Side wall for a clear, hinged guard that is opened by hand several times a day and sometimes slammed shut. The whole guard weighs 1.6 kg.

With y from the guard's front face and z from the bench: the front pane's inner face is at y 6, and the top pane's underside at z 204. A corner post behind the front pane has M4 threads at y 12, z 60, 110 and 160, facing the wall. The top pane has 3.6 mm holes above the wall's mid-plane at y 75 and 135, and is 6 mm thick. When shut, the wall's rear edge lands on a rubber pad, 10 mm across, at y 147, z 60. The lower edge should clear a base plate whose top is at z 43. Along the top the inside is free: the tubes near the wall stay below z 142. Two per guard, 40 a year.

This wall takes the knock when the guard is slammed, so it is polycarbonate, which dents where acrylic would shatter. It is routed from 6 mm sheet, 141 × 159 mm, filling the space from the front pane to the rubber pad and from z 45 to the top pane.

At the front, three 5 mm holes take M4 screws into the post, with room for the plastic to expand.

Along the top a strip inside would have room, but it would be one more part on each side, only to keep two panes together. The wall's own edge is tapped instead: two M3 threads, 11 mm deep. A 6 mm edge leaves 1.5 mm of plastic on each side of the thread. That is thin, so these screws only keep the panes together and must be tightened lightly; the post carries the load. The pad meets the edge directly, with no separate striker.

The part in CadQuery (millimetres):

```python
"""Guard side, drawn lying: x is the brief's y and y its z, from the same zeros; the thickness runs up from z = 0. REAR thus points out of the top edge."""

import math
import cadquery as cq

REAR = (0, 1, 0)
PITCH = {2.5: 0.45, 3: 0.5, 4: 0.7, 5: 0.8, 6: 1.0, 6.35: 0.907, 8: 1.25, 14: 1.0}  # 6.35 is 1/4-28 UNF; 14 is fine
CORE = {3: 2.5, 4: 3.3, 5: 4.2, 6: 5.0, 6.35: 5.5, 8: 6.8, 14: 13}
PANE_HOLE = 5  # M4 in plastic, with room for heat
DRILL_POINT = 118
BUFFER_H = 3
WING_Y = 150
CONE = math.tan(math.radians(90 - DRILL_POINT / 2))
PANE = 6
GUARD_Z = 45
GUARD_TOP = 210
GUARD_D = WING_Y - BUFFER_H
GUARD_UNDER = GUARD_TOP - PANE
GUARD_POST = (16, 12)
GUARD_POST_Y = PANE + GUARD_POST[1] / 2
GUARD_SIDE_SCREW_Z = (60, 110, 160)
GUARD_EDGE_SCREW_Y = (75, 135)


def tapped(point, d, depth):
    """A blind thread, drilled two and a half pitches deeper."""
    core = CORE[d]
    drilled = depth + 2.5 * PITCH[d]
    return (
        cq.Workplane("XY", origin=point)
        .polyline([
            (0, 0),
            (0, -drilled - core / 2 * CONE),
            (core / 2, -drilled),
            (core / 2, -depth),
            (d / 2, -depth),
            (d / 2, 0),
        ])
        .close()
        .revolve(360, (0, 0, 0), REAR)
    )


side = (
    cq.Workplane("XY", origin=(PANE, GUARD_Z, 0))
    .box(GUARD_D - PANE, GUARD_UNDER - GUARD_Z, PANE, centered=False)
    .faces(">Z")
    .workplane(origin=(0, 0, 0))
    .pushPoints([(GUARD_POST_Y, z) for z in GUARD_SIDE_SCREW_Z])
    .hole(PANE_HOLE)
)
for y in GUARD_EDGE_SCREW_Y:
    side = side.cut(tapped((y, GUARD_UNDER, PANE / 2), 3, 11))

result = side
```
